A robot wrist turns its tool by a servo motor and a strain wave reducer in line, and this part holds the two together in the wrist's housing. Depths count from the reducer's mounting face. The reducer has a 115 mm flange with twelve M4 holes on a 102 mm circle, and behind it a body of 90 mm, 27.5 mm deep. The housing offers a 94 mm bore, 43 mm deep from the housing's own face, with matching M4 threads. The motor has a 50 mm pilot and four M4 holes on a 70 mm circle; its shaft needs its face 48 mm deep. A hub on that shaft, 44 mm in diameter, has a set screw 37 mm deep that must be reached from the side. Peak reaction torque is 157 N m. Fifty a year.

Motor and reducer must share one axis, and every mating face is round, so the part is turned from 6061-T6.

Its flange, 115 mm across and 6 mm thick, lies between reducer and housing. The same twelve M4 screws clamp all three, so the 157 N m passes by friction at a 51 mm radius and never enters the thin wall. That wall may be slim: the outside is 93.96 mm for the housing's bore and the inside 90 mm for the reducer, about 2 mm.

The front bore is 28.5 mm deep, 1 mm more than the reducer's body, so the flanges meet first. Behind it a 19.5 mm floor has the motor's 50 mm pilot bore, with 3 mm round the hub, and four M4 threads 11 mm deep.

An 8 mm hole runs in from the side through the floor at 37 mm, for the key that tightens the hub's set screw.

CAD program (OpenSCAD, mm):

```openscad
// Motor cup.

$fn = 96;

ROLL_MOTOR = [60, 122, 7, 50, 70, 4, 14, 30, 5, [47, 57], 10];
CUP_D = 94;
CUP_L = 48;
CUP_FLANGE = 6;
ROLL_GEAR = [115, 9, 102, 4, 90, 27.5, 21, 76, 60, 55.5, 29, 35, 42, 35.5, 3];
PITCH = 0.7;  // M4
CLEAR = 4.5;  // M4
LEAD_IN = 0.5;
INPUT_END = ROLL_GEAR[6] + 1 - ROLL_GEAR[9];
HUB_T = 7;
CUP_PROFILE = [
    [CUP_D - 1, -CUP_L],
    [CUP_D - 0.04, LEAD_IN - CUP_L],
    [CUP_D - 0.04, -CUP_FLANGE],
    [ROLL_GEAR[0], -CUP_FLANGE],
    [ROLL_GEAR[0], 0]
];
eps = 0.01;

module ring(d, count, start = 0) {
    for (k = [0 : count - 1])
        rotate([0, 0, start + 360 * k / count])
            translate([d / 2, 0, 0])
                children();
}

// Revolves corners, given as diameter and height, about z.
module turned(profile) {
    rotate_extrude($fn = 192)
        polygon([for (p = profile) [p[0] / 2, p[1]]]);
}

// A hole down from z = 0.
module hole(d, depth) {
    translate([0, 0, -depth])
        cylinder(d = d, h = depth + eps);
}

module tap(m, thread) {
    hole(m - PITCH, thread + 3 * PITCH);
    hole(m, thread);
}

// A bore to a fit, H7 unless its size says otherwise, with its lead-in.
module seat(d, depth) {
    turned([
        [0, -depth],
        [d, -depth],
        [d, -LEAD_IN],
        [d + 2 * (LEAD_IN + eps), eps],
        [0, eps]
    ]);
}

difference() {
    turned(concat([[0, -CUP_L]], CUP_PROFILE, [[0, 0]]));

    seat(ROLL_GEAR[4], ROLL_GEAR[5] + 1);

    translate([0, 0, -CUP_L])
        rotate([180, 0, 0]) {
            seat(ROLL_MOTOR[3], CUP_L - ROLL_GEAR[5] - 1 + eps);
            ring(ROLL_MOTOR[4], 4, 45)
                tap(ROLL_MOTOR[5], 11);
        }

    ring(ROLL_GEAR[2], 12)
        hole(CLEAR, CUP_FLANGE + eps);

    // for the hub's set screw
    translate([CUP_D / 2, 0, INPUT_END - HUB_T / 2])
        rotate([0, 90, 0])
            hole(8, 24);
}
```
